Four ports in an aluminium hydraulic block need closing, on the damper of a prosthetic knee. Each has an M8 x 1 thread at least 6.5 mm deep. At its mouth is a recess 11.5 mm across and 1.1 mm deep with a bevelled edge out to 11.9 mm, which holds an O-ring of 8.5 x 1.5 mm. Oil reaches 250 bar.

Behind two of the ports a check ball is held by a light spring, 4.5 mm outside. With the ball seated, the spring's inner end lies 12.4 mm below the block's face, and it must then be 8.4 mm long. The other two ports are only for filling. One design should serve all four. The frame's wall stands 4 mm off the block's face, and service staff must be able to open the ports with a simple tool. That makes 10,000 a year.

At 250 bar the oil pushes on the full 11.5 mm of the ring's recess: 104 mm² × 25 MPa = 2.6 kN. I turn the cap from 303 stainless. Behind the thread is a 6.6 mm relief, 34 mm² of solid metal, so 76 MPa.

The head is 14 mm across. It covers the recess, seats metal to metal on the block and so fixes the ring's squeeze. It is 2.5 mm high, which leaves 1.5 mm to the frame. A slot 1.6 mm wide and 1 mm deep takes a screwdriver and adds no height.

The tip reaches 5.5 mm into the port. A recess 4.7 mm across and 1.5 mm deep in it centres the spring and puts its seat 4 mm below the face, as its 8.4 mm length asks. In the filling ports the recess does no harm.

The model, in OpenSCAD:

```openscad
// Check cap.

$fn = 96;
eps = 0.01;

SPRING_SEAT = 1.5;
CHECK_THREAD = 8;
CAP_REACH = 5.5;
CAP_HEAD = 2.5;
CAP_RIM_W = 3;
CAP_SLOT = 1.6;
CAP_SLOT_DEPTH = 1;
CHECK_SPRING_OUTER = 4.5;

// From the tip of a port's cap over its thread and relief to the head, which seats on z = 0.
function screw_cap(thread) =
    let (r = thread / 2, head = r + CAP_RIM_W)
    [
        [r - 0.6, -CAP_REACH],
        [r, 0.6 - CAP_REACH],
        [r, -1.5],
        [r - 0.7, -1.5],
        [r - 0.7, 0],
        [head, 0],
        [head, CAP_HEAD - 0.4],
        [head - 0.4, CAP_HEAD],
        [0, CAP_HEAD]
    ];

module slotted_cap(profile) {
    difference() {
        rotate_extrude()
            polygon(profile);
        translate([-CAP_SLOT / 2, -20, CAP_HEAD - CAP_SLOT_DEPTH])
            cube([CAP_SLOT, 40, CAP_SLOT_DEPTH + eps]);
    }
}

CHECK_CAP = concat(
    [
        [0, SPRING_SEAT - CAP_REACH],
        [CHECK_SPRING_OUTER / 2 + 0.1, SPRING_SEAT - CAP_REACH],
        [CHECK_SPRING_OUTER / 2 + 0.1, -CAP_REACH]
    ],
    screw_cap(CHECK_THREAD)
);

slotted_cap(CHECK_CAP);
```
